The curved door of a robot's compartment turns about an upright axis and hangs on an arm at its bottom. Its top needs guiding, by five equal parts along its path; two at least hold it at any time.

- Datum: the top of the aluminium roof plate, and the door's axis.
- The door's top edge is a rim of polycarbonate, 3 mm thick, from 122 to 125 mm radius. It stands from 12 to 18 mm above the roof. Outside it the door continues as a lip, 12 mm up.
- The rim's ends enter and leave the guides at each opening, at 45°/s. They must not catch.
- Hold the rim to 0.5 mm inward and outward. Leave it free upward by 1 mm.
- The roof has two M3 threads at 112 mm from the axis, 7 mm to either side.
- A cover lies 24 mm above the roof.
- A guest leaning on the door loads each guide with 50 N, inward or outward.
- 15,000 a year, running dry.

The rim can be held only from above, since the lip closes the way from outside. The guide is therefore a hook: a web rises inside the rim, passes over it and comes down outside as a finger that ends 1 mm above the lip. The slot is 4 mm wide for the 3 mm rim, so it has 0.5 mm on each side.

Acetal slides dry on polycarbonate, and 15,000 a year pays for a mould. The walls are 3 mm, with 1° of draft in the slot, and the core that forms the slot draws straight down.

The slot flares at both ends, to catch a rim that arrives off line and to clear its curve. This thins the web's edges. The drafted slot is narrowest at its top, so the rim bears with its upper edge, 18 mm above the roof. At the foot, 50 N on this 14 mm lever gives about 40 MPa, before counting the gusset that backs the web between the screws.

The foot is 24 × 16 mm and 4 mm thick, with two 3.4 mm holes. The guide is 22 mm high, 2 mm below the cover.

CAD program (build123d, mm):

```python
"""Door guide. It stands on the roof and straddles the door's rim."""

from math import radians, tan
from build123d import *

PANEL_WALL = 3
DRAFT = 1
DOOR_TOP_Z = 886
DOOR_LIP_R = 125
DOOR_RIM_R = DOOR_LIP_R - PANEL_WALL
DOOR_RIM_Z = DOOR_TOP_Z + 6
FLOOR_Z = 550
BAY = (280, 245, 320)
ROOF_Z, ROOF_T, ROOF_R = FLOOR_Z + BAY[2], 4, 184
DOOR_GUIDE_W = 16
DOOR_GUIDE_PLAY = (0.5, 1)
DOOR_GUIDE_FOOT, DOOR_GUIDE_SCREWS = (24, 16, 4), [(-7, -112), (7, -112)]


def slope(angle):
    return tan(radians(angle))


def outline(points, plane=Plane.XZ, radius=0):
    with BuildSketch(plane) as sketch:
        with BuildLine():
            Polyline(*points, close=True)
        make_face()
        if radius:
            fillet(sketch.vertices(), radius)
    return sketch.sketch


def rod(at, along, d, length, taper=0):
    """A round boss or hole from a point; it widens by the taper, in degrees a side."""
    plane = Plane(at, z_dir=along)
    return Solid.make_cone(d / 2, d / 2 + length * slope(taper), length, plane) if taper else Solid.make_cylinder(d / 2, length, plane)


def cut(tools):
    add(tools, mode=Mode.SUBTRACT)


X = (1, 0, 0)
Z = (0, 0, 1)
NZ = (0, 0, -1)


def door_guide_hook():
    """The underside of a guide, as y and z from the roof: up its web, over the door's rim and down its finger."""
    beside, above = DOOR_GUIDE_PLAY
    web, finger, throat, tip = beside - DOOR_RIM_R, -DOOR_LIP_R - beside, DOOR_RIM_Z + above - ROOF_Z - ROOF_T, DOOR_TOP_Z + above - ROOF_Z - ROOF_T
    return [(web + throat * slope(DRAFT), 0), (web, throat), (finger, throat), (finger - (throat - tip) * slope(DRAFT), tip)]


def door_guide_flanks():
    (width, _, t), top = DOOR_GUIDE_FOOT, door_guide_hook()[1][1] + PANEL_WALL
    flank = [(width / 2, 0), (width / 2 - 0.1, t), (DOOR_GUIDE_W / 2 + 0.2, t + 5), (DOOR_GUIDE_W / 2, top)]
    with BuildPart() as form:
        extrude(outline([(-x, z) for x, z in flank[::-1]] + flank), amount=ROOF_R, both=True)
    return form.part


(width, depth, t), w, hook = DOOR_GUIDE_FOOT, PANEL_WALL, door_guide_hook()
(root, _), (web, throat), (finger, _), (end, tip) = hook
with BuildPart() as guide:
    back = [(end - w, tip), (finger - w + 0.1, throat + w), (web + w, throat + w), (root + w, t), (root + depth - 0.1, t), (root + depth, 0)]
    extrude(outline(hook + back, Plane.YZ), amount=width, both=True)
    add(door_guide_flanks(), mode=Mode.INTERSECT)
    with BuildSketch(Plane.XY.offset(t)):  # a gusset between the screws
        with Locations((0, root + depth / 2)):
            Rectangle(2, depth - 2)
    extrude(amount=throat - t, taper=0.6)
    split(bisect_by=Plane((0, root + depth + 1, t), x_dir=X, z_dir=(0, throat + w - t, depth - w)), keep=Keep.BOTTOM)
    for s in (-1, 1):  # the slot flares at both ends
        flare = [(s * 2, web), (s * width / 2, web + 2), (s * width / 2, finger - 2), (s * 2, finger)]
        extrude(outline(flare, Plane.XY.offset(throat)), amount=throat, dir=NZ, taper=-DRAFT, mode=Mode.SUBTRACT)
    cut([rod((x, y, 0), Z, 3.4, t) for x, y in DOOR_GUIDE_SCREWS])

result = guide.part
```
